When someone leans on our robot's chest screen, its lower edge must not give. The screen hangs from a sheet apron that leans back 21° from upright; below, the apron is free. Design the prop that ties its foot to the frame.

Datum: the line through the two lower screen screws on the apron's rear face. These are M4, at 37.5 mm to each side of the middle, and can hold the prop too. The frame offers two flat, vertical front faces, 113.8 mm behind the datum, with captive M4 nuts at 111 mm to each side and 66 mm below it. Both frame and apron are bent sheet, so expect a few tenths of scatter between them.

The load is a palm's 100 N, square to the screen at its lower edge. Indoor use; 200 a year.

A push square to the screen should run straight through the prop, not bend it. So the stay is a flat web of 1.9 mm aluminium that stands square to the screen and runs back and down to the frame, 119 mm long.

It is 100 mm wide at the screen and spreads to 244 mm at the frame, to reach both faces. Even at its narrow end the web would buckle only at about 2,800 N as a pin-ended strut, so 100 N is no concern.

Each end has an 18 mm flange. The front one turns up by 90° to lie flat on the apron, with the web 12 mm below the screws. The rear one turns down by 69° to lie flat on the vertical faces. Its holes are 5 mm for M4, where the front ones are 4.5 mm, so scatter in height and sideways is taken up at the frame. Fore and aft the holes give no play; there the apron's free foot flexes by those few tenths as the screws are tightened.

The part in CadQuery (millimetres):

```python
"""Screen stay. Props the foot of the screen's apron against both uprights of the frame.

The part lies with its web's underside on z = 0; y runs back, square to the screen, and z up along it.
The datum, the line through the two lower screen screws on the apron's rear face, is at y = -3.8, z = 12.
The chest and the uprights are given in the robot's own axes: the front is -y, the floor z = 0.
"""

import math
import cadquery as cq

SIDES = (-1, 1)
CHEST_AT, CHEST_LEAN = (-158, 1133), 21  # a point (y, z) on the chest glass, and its lean from upright
CROWN_Z, CROWN_SLOPE, CREST_R = 1225, 7.5, 100  # the shoulders' top at y = 0, its fall to the front, the round between the two
SCREEN_DROP = 79
SHEET = 1.9
TOP_T = 2.66
UPRIGHT_HALF = 62
TAB_X = 111
SCREEN_BACK, VESA = 15, 75  # VESA 75 on the screen's back
STAY_W, STAY_LEG, STAY_DROP = (100, 2 * TAB_X + 22), 18, 12  # the screen's stay: its width at the screen and at the uprights, its flanges, and how far it lies below the lower VESA screws
STAY_HOLE = 5  # for M4, with play for the bends


def unit(angle):
    return math.cos(math.radians(angle)), math.sin(math.radians(angle))


def pair(x, y=0):
    return [(i * x, y) for i in SIDES]


CLEAR = {2: 2.4, 2.2: 2.6, 3: 3.4, 4: 4.5, 5: 5.5, 6: 6.6}
CHEST = cq.Plane((0, *CHEST_AT), (1, 0, 0), (0, -unit(CHEST_LEAN)[0], unit(CHEST_LEAN)[1]))
CROWN = cq.Plane((0, 0, CROWN_Z), (1, 0, 0), (0, -unit(CROWN_SLOPE)[1], unit(CROWN_SLOPE)[0]))
CREST_TURN = 90 - CHEST_LEAN - CROWN_SLOPE
CREST_CORNER = CHEST.origin + CHEST.yDir * ((CROWN.origin - CHEST.origin).dot(CROWN.zDir) / CHEST.yDir.dot(CROWN.zDir))
CREST_LEG = CREST_R * math.tan(math.radians(CREST_TURN / 2))
CHEST = cq.Plane(CREST_CORNER - CHEST.yDir * CREST_LEG, CHEST.xDir, CHEST.zDir)  # on the glass's top edge
STAY_AT = CHEST.toWorldCoords((0, -SCREEN_DROP - VESA / 2 - STAY_DROP - SHEET, -SCREEN_BACK - TOP_T - 2 * SHEET))
STAY_L = (-UPRIGHT_HALF - 2 * SHEET - STAY_AT.y) / unit(CHEST_LEAN)[0]

head, foot = STAY_W
leg_y, leg_z = unit(CHEST_LEAN - 90)  # down the foot's flange
out_y, out_z = unit(CHEST_LEAN)  # square to it, towards the uprights

# The web seen from above, with room for the flanges at both ends
outline = (
    cq.Workplane("XY")
    .polyline([
        (head / 2, -STAY_LEG), (head / 2, 6), (foot / 2, STAY_L - 12), (foot / 2, STAY_L + STAY_LEG),
        (-foot / 2, STAY_L + STAY_LEG), (-foot / 2, STAY_L - 12), (-head / 2, 6), (-head / 2, -STAY_LEG),
    ])
    .close()
    .extrude(3 * STAY_LEG, both=True)
)

# The bent sheet seen from the side, inside radius SHEET, trimmed to the outline
stay = (
    cq.Workplane("YZ")
    .moveTo(-2 * SHEET, 2 * SHEET + STAY_LEG)
    .vLine(-STAY_LEG)
    .tangentArcPoint((2 * SHEET, -2 * SHEET))
    .lineTo(STAY_L, 0)
    .tangentArcPoint((SHEET * out_y, SHEET * (out_z - 1)))
    .line(STAY_LEG * leg_y, STAY_LEG * leg_z)
    .line(SHEET * out_y, SHEET * out_z)
    .line(-STAY_LEG * leg_y, -STAY_LEG * leg_z)
    .tangentArcPoint((STAY_L, SHEET), relative=False)
    .lineTo(0, SHEET)
    .tangentArcPoint((-SHEET, SHEET))
    .vLine(STAY_LEG)
    .close()
    .extrude(foot, both=True)
    .intersect(outline)
)

# Round the flanges' free corners
stay = stay.faces("<Z or >Z").edges("not |X").fillet(3)

head_holes = cq.Workplane("XZ").pushPoints(pair(VESA / 2, STAY_DROP)).circle(CLEAR[4] / 2).extrude(6)
foot_holes = (
    cq.Workplane(cq.Plane((0, STAY_L, -SHEET), (1, 0, 0), (0, out_y, out_z)))
    .pushPoints(pair(TAB_X, STAY_LEG / 2))
    .circle(STAY_HOLE / 2)
    .extrude(6)
)

result = stay.cut(head_holes).cut(foot_holes)
```
